At either end of a robot's elbow travel, a sacrificial piece on the link, together with the pad that strikes it, must soak up a runaway of 2.2 kJ within 27 mm, without pushing harder than 140 kN. It stands in a notch in the iron link, 52 mm wide, whose floor lies 20 mm under the piece's axis, and is located by a reamed 10 mm hole, 11 mm deep, in the notch's end face. A polyurethane pad on the arm, 66 × 30 mm, arrives squarely when its face is 60 mm from that end face, 15 mm off its middle, and then slides across. After a hit the piece is thrown away and replaced. Two per robot makes 120 a year.

The mean force is 2.2 kJ / 27 mm = 81 kN. A solid bar of soft metal gives that with no moving parts. Aluminium 1050-H14 flows at roughly 115 MPa, so 81 kN needs about 700 mm², and a 30 mm bar has 707.

The length is 60 mm, where the pad arrives. At twice its diameter the bar, pushed straight, barrels rather than folding sideways. If the pad gives 7 of the 27 mm, the bar ends 40 mm long and about 37 mm thick on average, so its bulging middle may touch the floor 20 mm under its axis at the very end, and the force would have risen toward 140 kN. That end force needs a test.

The push is not straight, though. The pad's face lands square on the bar, but it moves at 41 to 45° to the bar and slides some 25 mm across its end. At a friction of 0.3 it drags the end sideways with 0.3 × 81 = 24 kN, which at a lever of 60 mm makes 1.5 kNm, and a 30 mm bar at 115 MPa bends at 30³ / 6 × 115 = 0.5 kNm. That is three times what it bears, so as drawn the bar folds toward the notch's wall, 11 mm away, before it has taken the 2.2 kJ, and misses its need. Pad and bar must be turned by those 41 to 45°, so that the pad comes in along the bar. Turned where they are, the 66 mm pad would strike the link beside the 52 mm notch, so both must also move out from the elbow's axis until the pad clears the link, with the bar's hole in a lug cast on the link's flank. The test must move the pad as the robot does, and must come before any are made for use.

A pin 10 mm long, turned on the same piece and 0.03 mm over size, presses into the reamed hole. The shoulder carries the blow, and the pin locates. One turning operation makes it all, and it needs no coating.

CAD program (CadQuery, mm):

```python
"""Striker."""

import cadquery as cq

# the piece's own origin: on its axis, in the face of the shoulder
PRESS = 0.02  # usual interference of pressed seats; this pin has 1.5 times as much
EDGE = 1  # chamfer on turned edges

STRIKER_D, STRIKER_LENGTH, STRIKER_PIN = 30, 60, (10, 10)

pin = (
    cq.Workplane("XY")
    .circle((STRIKER_PIN[0] + 1.5 * PRESS) / 2)
    .extrude(-STRIKER_PIN[1])
    .faces("<Z")
    .edges()
    .chamfer(EDGE)
)

result = (
    cq.Workplane("XY")
    .circle(STRIKER_D / 2)
    .extrude(STRIKER_LENGTH)
    .edges("%CIRCLE")
    .chamfer(EDGE)
    .union(pin)
)
```
